The front wall, floor and rear wall of a heated bath form a trough that holds 17 L to the rim and 13 L in use, at up to 100 °C, and is wiped clean by hand. Measured from the centre of the floor, flat end plates are welded on 124 mm to the left and right, with flanges 10 and 16 mm wide at the rim; the rim lies on a deck whose opening reaches 150 mm to front and rear and whose flat top ends 158 mm to the front. A lid stands on the rim 149 to 153 mm from the centre, its two hinge plates are welded on 159 to 163 mm to the rear, a 10 mm drain pipe joins the floor 56 mm to the left and 42 mm to the front, the user must see the highest fill level, a shaking carriage in the bath stands 12.5 mm before the rear wall, rises 45 mm above that level and reaches up to 101.5 mm to the right, and the maker, who has no deep-drawing press, needs 1,000 a year.

Without a drawing press, the trough is one sheet of 1.5 mm stainless 304, laser cut, bent four times and passivated. Floor and walls then meet in smooth bends that a cloth can follow, and long welded seams remain inside only at the end plates.

The deck's opening of 300 mm, less wall and bend radius at both sides, leaves 294 mm inside. With 248 mm between the end plates, a depth of 234 mm gives 24.8 x 29.4 x 23.4 = 17,060 cm³, or 17 L.

The front flange is 10 mm wide and stops 1 mm short of the end of the deck's flat top. The rear one is 26 mm wide, because the hinge plates stand 12 to 16 mm behind the wall and would miss a 10 mm flange. Both run on past the corners to meet the flanges of the end plates.

A 154 mm line on the rear wall, 178.5 mm above the floor, marks 13 L. It starts 30 mm to the left of the centre and runs on to the right end plate, 124 mm from the centre, where at least 22 mm of it stays clear of the carriage. A 60 mm line in the middle of the wall would end 30 mm to the right of the centre, 71.5 mm short of the carriage's furthest reach, and the carriage would hide it from a user at the front. The drain hole is 10.1 mm, a close fit for welding the pipe.

The model, in build123d:

```python
"""Tank. Front wall, floor and rear wall in one piece.

The origin lies 63.5 mm below the centre of the floor's upper face; x runs right, y to the rear, z up.
TANK_X, TANK_Y, DRAIN_X and DRAIN_Y are places in the whole bath.
"""

from build123d import *

T = 1.5
DECK_Z = 296
RIM_Z = DECK_Z + T
TANK_X, TANK_Y, TANK_W, TANK_L, TANK_H = -54, 172, 248, 294, 234  # 17 L to the rim, depth
FLANGE, FLANGE_RIGHT, FLANGE_REAR = 10, 16, 26
FLOOR_Z = RIM_Z - TANK_H
FILL_Z, FILL_L = 242, 154  # mark of the highest water level
DRAIN_X = -110
DRAIN_Y = 130
PIPE_D = 10
CUT = Mode.SUBTRACT


def folded(plane, points, length, t=T, r=None):
    """Sheet bent along the middle line through points, length / 2 to each side of plane."""
    with BuildPart() as sheet:
        with BuildSketch(plane):
            with BuildLine():
                FilletPolyline(*points, radius=(r or t) + t / 2)
            trace(line_width=t)
        extrude(amount=length / 2, both=True)
    return sheet.part


def both(*half):
    """A symmetric line from its right half."""
    return [*half, *[(-u, v) for u, v in reversed(half)]]


y, low, top = (TANK_L + T) / 2, FLOOR_Z - T / 2, RIM_Z - T / 2
with BuildPart() as tank:
    add(folded(Plane.YZ, [(TANK_L / 2 + FLANGE_REAR, top), *both((y, top), (y, low)), (-TANK_L / 2 - FLANGE, top)], TANK_W))
    for side, wide in ((-1, FLANGE), (1, FLANGE_REAR)):  # the flanges run on round the corners
        with Locations(((FLANGE_RIGHT - FLANGE) / 2, side * (TANK_L + wide + 2 * T) / 2, top)):
            Box(TANK_W + FLANGE + FLANGE_RIGHT, wide - 2 * T, T)
    with Locations((DRAIN_X - TANK_X, DRAIN_Y - TANK_Y, FLOOR_Z)):
        Hole(PIPE_D / 2 + 0.05, T)
    with Locations(((TANK_W - FILL_L) / 2, TANK_L / 2, FILL_Z)):  # runs on to the right end plate, past the carriage
        Box(FILL_L, 0.6, 0.3, mode=CUT)

result = tank.part
```
